- Drives a small surface robot through a ducted thruster, and cancels the torque of a partner that turns the other way.
- Pushes ahead when turning anticlockwise, seen from astern. It also runs in reverse.
- Datum: the end face of the motor's bell, 28 across, which lies ahead.
- Shaft: 5 mm, with a flat 2 mm from its axis over 17 mm. An M4 thread follows, for washer and nut.
- Duct: 64 mm bore, parallel from 6 to 30 behind the datum.
- About 5 N of thrust at 2,400 rpm; torque 0.06 N m, peak 0.075.
- Runs submerged in fresh water with some grit.
- Needed: 20 a year.

Twisted blades and twenty pieces a year point to printing, in PA12 powder, which needs no supports and stands up to water.

I give it three left-handed blades at 62 mm, 1 mm short of the duct all round. The pitch is 55: at 40 turns a second the blades advance 2.2 m/s, well above the robot's speed. Chord grows from 11 at the root to 22 and falls to 17 at the tip, while thickness drops from 2.6 to 1.4. The blades sit 12 behind the bell, inside the parallel bore.

The hub is 15 across and 18 long, so the nut clamps it before the shaft's shoulder does. It widens to 26 at the bell, to guide the flow inward. Its bore follows the shaft's flat with 0.15 mm of play a side. Should the nut's grip slip, the hub shifts and turns until that play is gone, and the flat's edge then bears √(2.5² - 2.3²) = 0.98 mm off centre. At peak torque it carries 75 / 0.98 = 77 N, spread over about 16 mm.

CAD program (FreeCAD, mm):

```python
"""Left propeller."""

import math

import FreeCAD as App
import Part
from FreeCAD import Vector

CHAMFER = 0.5
MOTOR_D = 28
MOTOR_SHAFT = 5
MOTOR_FLAT = 2
PROP_D, PROP_PITCH, HUB_D, HUB_L, BLADES = 62, 55, 15, 18, 3
BLADE_SECTIONS = [(5, 11, 2.6), (14, 17, 2.2), (23, 22, 1.7), (31.5, 17, 1.4)]  # radius, chord, thickness
PRINT_PLAY = 0.3

O = Vector(0, 0, 0)
X = Vector(1, 0, 0)
Z = Vector(0, 0, 1)


def blade_section(radius, chord, thickness, angle):
    """A slot across the X axis, turned by angle about it."""
    z = HUB_L * 2 / 3
    r = thickness / 2
    a = chord / 2 - r
    wire = Part.Wire([
        Part.LineSegment(Vector(radius, -a, z - r), Vector(radius, a, z - r)).toShape(),
        Part.Arc(Vector(radius, a, z - r), Vector(radius, a + r, z), Vector(radius, a, z + r)).toShape(),
        Part.LineSegment(Vector(radius, a, z + r), Vector(radius, -a, z + r)).toShape(),
        Part.Arc(Vector(radius, -a, z + r), Vector(radius, -a - r, z), Vector(radius, -a, z - r)).toShape(),
    ])
    wire.rotate(Vector(radius, 0, z), X, angle)
    return wire


def propeller(hand):
    """Stands on Z, its hub against the motor's bell; hand is 1 for right and -1 for left."""
    sections = [
        blade_section(radius, chord, thickness, hand * math.degrees(math.atan(PROP_PITCH / (2 * math.pi * radius))))
        for radius, chord, thickness in BLADE_SECTIONS
    ]
    blade = Part.makeLoft(sections, True, False, False, 8)
    # turned to keep the cylinder's seam off the blade's tip
    blade = blade.common(Part.makeCylinder(PROP_D / 2, 2 * HUB_L).rotated(O, Z, 180))

    profile = Part.makePolygon([
        Vector(0, 0, 0),
        Vector(MOTOR_D / 2 - 1, 0, 0),
        Vector(MOTOR_D / 2 - 1, 0, 1.5),
        Vector(HUB_D / 2, 0, 5),
        Vector(HUB_D / 2, 0, HUB_L),
        Vector(0, 0, HUB_L),
        Vector(0, 0, 0),
    ])
    screw = Part.Face(profile).revolve(O, Z, 360)
    screw = screw.fuse([blade.rotated(O, Z, i * 360 / BLADES) for i in range(BLADES)])

    # keyed to the flat of the shaft
    bore = Part.makeCylinder((MOTOR_SHAFT + PRINT_PLAY) / 2, HUB_L)
    bore = bore.cut(Part.makeBox(MOTOR_SHAFT, MOTOR_SHAFT, HUB_L,
                                 Vector(MOTOR_FLAT + PRINT_PLAY / 2, -MOTOR_SHAFT / 2, 0)))
    screw = screw.cut(bore)
    return screw.cut(Part.makeCone(MOTOR_SHAFT / 2 + CHAMFER, MOTOR_SHAFT / 2 - 1, 1 + CHAMFER))


result = propeller(-1)
Part.show(result)
```
